The robot's carriage drags a cable chain along. This bracket carries the chain's moving end, and above it a clip for the cables that come out. One per robot, 20 robots a year.

Its support is a flat upright plate. Take x = 0 at that plate's face, outward positive, y = 0 on its two M4 threads, rear positive, which is to the left as you face the plate, and z = 0 at the carriage's top. The threads are at z = 120 and 140.

- Chain end link: 38 wide, 24 long, standing on z = 87, centred at x = 79. Its M3 threads are at x = 63 and 95, y = 14, reached from below.
- Clip: stands on z = 161, with an M4 screw from above at x = 59, y = 9.
- Racks pass at x = 113. A lifting platform passes in front of y = -25.

Allow 30 N from the chain in any direction. Cables and hands touch the part.

Chain and clip need two level seats 74 mm apart, both off one upright face. A channel gives that from one strip with two bends: the web lies on the support, and the flanges reach outward.

It is laser-cut from 3 mm 5052-H32, which bends at an inside radius of 3 mm without cracking. The lower flange reaches x = 103, past the link's edge at 98 and 10 mm short of the racks. The upper one stops at x = 69, since it carries only the clip's screw.

The strip is 38 mm wide, from y = -10 to 28, so it holds the whole link and stays 15 mm behind the platform's path. With 30 N at the link's middle, the lower bend sees 30 x 76 / (38 x 3² / 6) = 40 MPa.

M3 screws come up through plain holes. The clip's M4 goes into a clinch nut, because 3 mm of soft sheet is too thin for a lasting thread. The part is tumbled, so no edge cuts a cable, then anodised.

The model, in build123d:

```python
"""Chain arm. A channel on the left gusset, which is the brief's upright plate. Its lower flange carries the moving end of the travel's cable chain, its upper one the clip for the cables that come out of it.

Here x runs from the middle of the robot's aisle, y toward the rear and z up from the floor. The brief's origin lies at (-87, 1590, 131), and its outward is -x."""

from typing import NamedTuple
from build123d import *

UP = (0, 0, 1)
DOWN = (0, 0, -1)
LEFT = (-1, 0, 0)
BACK = (0, 1, 0)
CLEARANCE = {2.5: 2.9, 3: 3.4, 4: 4.5, 5: 5.5, 6: 6.6, 8: 9, 10: 11}
COUNTERBORE = {3: 6, 4: 8, 5: 10, 6: 11}
SUNK_HEAD = 2.24  # times the thread
CLINCH_NUT = {3: (4.2, 6.3, 1.5), 4: (5.4, 7.9, 2)}
SUNK = "Countersunk screw"
BUTTON = "Button screw"


class Screws(NamedTuple):
    """A pattern of like screws: the way that their heads face, and the points where the heads bear."""
    kind: str
    d: float
    length: float
    way: tuple
    seats: list


class Guide(NamedTuple):
    """A profile rail with its block, to the catalogue's sizes."""
    width: float
    height: float
    waist: float
    pitch: float
    hole: float
    head: float
    sink: float
    top: float
    gap: float
    block_width: float
    block_length: float
    steel_length: float
    along: float
    across: float
    thread: float
    deep: float


def both(value, middle=0):
    return (middle - value, middle + value)


def mid(span):
    return (span[0] + span[1]) / 2


def size(span):
    return span[1] - span[0]


GUIDE_20 = Guide(20, 17.5, 14.6, 60, 6, 9.5, 8.5, 30, 4.6, 44, 77.5, 50.5, 36, 32, 5, 6)
CHAIN_END = (24, 38, 22)
CHAIN_WALL = 6
CHAIN_END_HOLES = [(CHAIN_END[0] / 2, y) for y in both((CHAIN_END[1] - CHAIN_WALL) / 2)]
CLIP_T = 1.5
CLIP_W = 10
TRUNK_CLIP = (26, 20)
FOOT_H = 24
SLEEPER_T = 12
BED_Z = FOOT_H + SLEEPER_T
BEAM_H = 40
TRACK_PAD_SEAT = 10
RAIL_Z = BED_Z + BEAM_H + TRACK_PAD_SEAT
CARRIAGE_T = 15
CARRIAGE_Z = RAIL_Z + GUIDE_20.top
CHAIN_X = -166
CHAIN_TRAY_W = 48
SHEET_T = 2
TRAVEL_CHAIN_R = 90
TRAVEL_CHAIN_ENDS = (Pos(CHAIN_X, 1773, BED_Z + SHEET_T) * Rot(0, 0, 90), Pos(CHAIN_X, 1592, BED_Z + SHEET_T + 2 * TRAVEL_CHAIN_R) * Rot(0, 0, 90))
CHAIN_ARM_T, CHAIN_ARM_Y, CHAIN_ARM_TOP = 3, (1580, 1618), 292


def chain_screws(end, wall, length=10):
    """Through a wall, into the chain's end link that lies at that place."""
    way = (end * Pos(DOWN)).position - end.position
    return Screws(BUTTON, 3, length, tuple(round(v) for v in way), [tuple((end * Pos(x, y, -wall)).position) for x, y in CHAIN_END_HOLES])


TRAVEL_CHAIN_SCREWS = (chain_screws(TRAVEL_CHAIN_ENDS[0], SHEET_T), chain_screws(TRAVEL_CHAIN_ENDS[1], CHAIN_ARM_T))
TRUNK_CLIP_SCREW = Screws(BUTTON, 4, 8, UP, [(CHAIN_X + TRUNK_CLIP[1], mid(CHAIN_ARM_Y), CHAIN_ARM_TOP + CLIP_T)])
COLUMN = (0, 1598, CARRIAGE_Z + CARRIAGE_T)
COLUMN_W = 150
GUSSET_T = 12
CHAIN_ARM_SCREWS = Screws(BUTTON, 4, 12, LEFT, [(-COLUMN_W / 2 - GUSSET_T - CHAIN_ARM_T, -8, z) for z in (120, 140)])


def rounds(d, starts, way, length, mode=Mode.ADD):
    """Cylinders that start at the points and run along the way."""
    with Locations(*[Plane(start, z_dir=way) for start in starts]):
        Cylinder(d / 2, length, align=(Align.CENTER, Align.CENTER, Align.MIN), mode=mode)


def bores(d, starts, way, depth):
    rounds(d, starts, way, depth, Mode.SUBTRACT)


def against(way):
    return tuple(-v for v in way)


def moved(screws, place):
    """The same pattern, seen from another origin."""
    way = (place * Pos(screws.way)).position - place.position
    return screws._replace(way=tuple(round(v) for v in way), seats=[tuple((place * Pos(seat)).position) for seat in screws.seats])


def cones(d, starts, way, depth):
    """90 degree countersinks."""
    with Locations(*[Plane(start, z_dir=way) for start in starts]):
        Cone(d / 2, d / 2 - depth, depth, align=(Align.CENTER, Align.CENTER, Align.MIN), mode=Mode.SUBTRACT)


def clearance_holes(*patterns, sink=0):
    """Holes for the screws' shanks, countersunk for flat heads, and counterbored from their seats outward by sink."""
    for screws in patterns:
        inward = against(screws.way)
        bores(CLEARANCE[screws.d], screws.seats, inward, screws.length)
        if sink:
            bores(COUNTERBORE[screws.d], screws.seats, screws.way, sink)
        if screws.kind == SUNK:
            cones(SUNK_HEAD * screws.d, screws.seats, inward, (SUNK_HEAD - 1) * screws.d / 2)


def clinch_holes(*patterns):
    for screws in patterns:
        bores(CLINCH_NUT[screws.d][0], screws.seats, against(screws.way), screws.length)


def section_y(y):
    """A sketch plane across y: its axes are x and z."""
    return Plane.XZ.offset(-y)


def outline(*points, mode=Mode.ADD):
    """A polygon in a sketch; a point with a third number is rounded by that radius."""
    corners = [p[:2] for p in points]
    if sum(a[0] * b[1] - a[1] * b[0] for a, b in zip(corners, corners[1:] + corners[:1])) < 0:
        corners.reverse()
    face = Face(Wire.make_polygon(corners))
    for x, y, radius in (p for p in points if len(p) == 3):
        face = face.fillet_2d(radius, [face.vertices().sort_by_distance((x, y, 0))[0]])
    add(face, mode=mode)


def folded(t, *points):
    """In a sketch: the section of a sheet t thick, on the left of the line through the points. The inside radius is t, or a point's third number."""
    ways = [(Vector(*b[:2]) - Vector(*a[:2])).normalized() for a, b in zip(points, points[1:])]
    near, far = [], []
    for point, before, after in zip(points, ways[:1] + ways, ways + ways[-1:]):
        turn = before.cross(after).Z
        across = Vector(0, 0, 1).cross(before + after) * (t / (1 + before.dot(after)))
        x, y, radius = (*point, t)[:3]
        near.append((x, y, radius + t * (turn > 0)) if turn else (x, y))
        far.append((x + across.X, y + across.Y, radius + t * (turn < 0)) if turn else (x + across.X, y + across.Y))
    outline(*near, *reversed(far))


x, z = -COLUMN_W / 2 - GUSSET_T, TRAVEL_CHAIN_ENDS[1].position.Z - CHAIN_ARM_T
with BuildPart() as arm:
    with BuildSketch(section_y(CHAIN_ARM_Y[0])):
        folded(CHAIN_ARM_T, (CHAIN_X - CHAIN_TRAY_W / 2, z), (x, z), (x, CHAIN_ARM_TOP), (TRUNK_CLIP_SCREW.seats[0][0] - CLIP_W, CHAIN_ARM_TOP))
    extrude(amount=size(CHAIN_ARM_Y), dir=BACK)
    clearance_holes(moved(CHAIN_ARM_SCREWS, Pos(COLUMN)), TRAVEL_CHAIN_SCREWS[1])
    clinch_holes(TRUNK_CLIP_SCREW)

result = arm.part
```
